We need a cap for the back of a small bevel gear case in a massage head. It closes the case and carries the rear end of the main axle. Take the case's rear face as z = 0, with z pointing into the case.

The opening is a 22.4 mm circle merged with a 26.2 × 14.4 mm rectangle, both centred on the axle. Two 2.2 mm thread-forming screws go into the case at x = ±17.5 mm. The axle's steel journal is 2.9 mm across and ends at z = -6. It turns at up to 45 rpm, greased, with up to 50 N sideways: 30 N from a roller that takes the whole pressure alone, and 20 N from the gear teeth. Inside, the crown gear (21 mm across) turns from z = 2 upward, and its 7 mm clip from z = 1.4. The arm's plate is 17 mm behind the case. Five a year.

The cap has to put a bearing on the axle's line, so it locates by a lip in the opening and leaves the screws only to clamp. The lip is 1.5 mm high with 0.1 mm play all round. It is open inside to 19.2 mm, which frees the clip, and it ends 0.5 mm short of the crown gear.

The bearing is a 3 mm bore, 6 mm long, reamed in a 9 mm boss that stands out to the rear, where there is room. 50 N on 2.9 × 6 mm is 2.9 MPa, light for greased steel in nylon at this speed, so no separate bush is needed.

The plate is 2 mm thick and follows the case's outline, with an ear for each screw. I have it printed in PA12 powder; five a year justify no mould.

The model, in CadQuery:

```python
"""Bearing cap. Closes the bevel gears in, from behind z = 0. Its lip centres the rear bearing of the main axle."""

import cadquery as cq

END_PLAY = 0.3
WALL = 1
LEAD_IN = 0.3
MODULE = 1
CROWN_TEETH = 20
BEVEL_BACK = 2.8  # from the pitch circle to the back face
MESH_EASE = END_PLAY / 2  # each bevel gear stands so far back, so that the teeth stay free at either end of their play
COVER_SCREW = 2.2, 6.5, 4.2, 1.8, 2.2  # thread-forming pan head
SCREW_PLAY = 0.4  # of a clearance hole
FRAME_WALL = 1.6
SIDE_BOSS_D = 9
CROWN_ROOM_D = 22.4
NEST_D = 14.4  # a pinion lies in it while its shaft is pushed through
CAP_SCREW_X, CAP_BEARING_D, CAP_BEARING_L = 17.5, 3, 6
COVER_T, COVER_LIP, COVER_PLAY = 2, 1.5, 0.2
POST_D = 4.6
PINION_BACK = CROWN_TEETH * MODULE / 2 + BEVEL_BACK + MESH_EASE


def running_bore(d, length):
    """Cutter for a plain bearing, up from z = 0, chamfered at both ends."""
    r = d / 2
    return (
        cq.Workplane("XZ")
        .polyline([
            (0, 0),
            (r + LEAD_IN, 0),
            (r, LEAD_IN),
            (r, length - LEAD_IN),
            (r + LEAD_IN, length),
            (0, length),
        ])
        .close()
        .revolve(360, (0, 0, 0), (0, 1, 0))
    )


def bevel_room(wall, height):
    """The opening through which crown and pinions go in, grown by a wall."""
    nest = (
        cq.Workplane("XY")
        .rect(2 * (PINION_BACK + END_PLAY / 2 + wall), NEST_D + 2 * wall)
        .extrude(height)
    )
    return cq.Workplane("XY").circle(CROWN_ROOM_D / 2 + wall).extrude(height).union(nest)


def cap_plate():
    ears = (
        cq.Workplane("XY")
        .slot2D(2 * CAP_SCREW_X + POST_D + WALL, POST_D + WALL)
        .extrude(-COVER_T)
    )
    return (
        bevel_room(FRAME_WALL, -COVER_T)
        .union(ears)
        .edges("|Z")
        .filter(lambda edge: abs(edge.Center().x) < CAP_SCREW_X - WALL)
        .fillet(WALL / 2)
    )


lip = (
    bevel_room(-COVER_PLAY / 2, COVER_LIP)
    .faces(">Z")
    .edges()
    .chamfer(LEAD_IN)
    .cut(cq.Workplane("XY").circle(CROWN_ROOM_D / 2 - FRAME_WALL).extrude(COVER_LIP))
)
boss = cq.Workplane("XY").circle(SIDE_BOSS_D / 2).extrude(-CAP_BEARING_L)
screw_holes = (
    cq.Workplane("XY")
    .pushPoints([(-CAP_SCREW_X, 0), (CAP_SCREW_X, 0)])
    .circle((COVER_SCREW[0] + SCREW_PLAY) / 2)
    .extrude(-COVER_T)
)

result = (
    cap_plate()
    .union(lip)
    .union(boss)
    .cut(running_bore(CAP_BEARING_D, CAP_BEARING_L).translate((0, 0, -CAP_BEARING_L)))
    .cut(screw_holes)
)
```
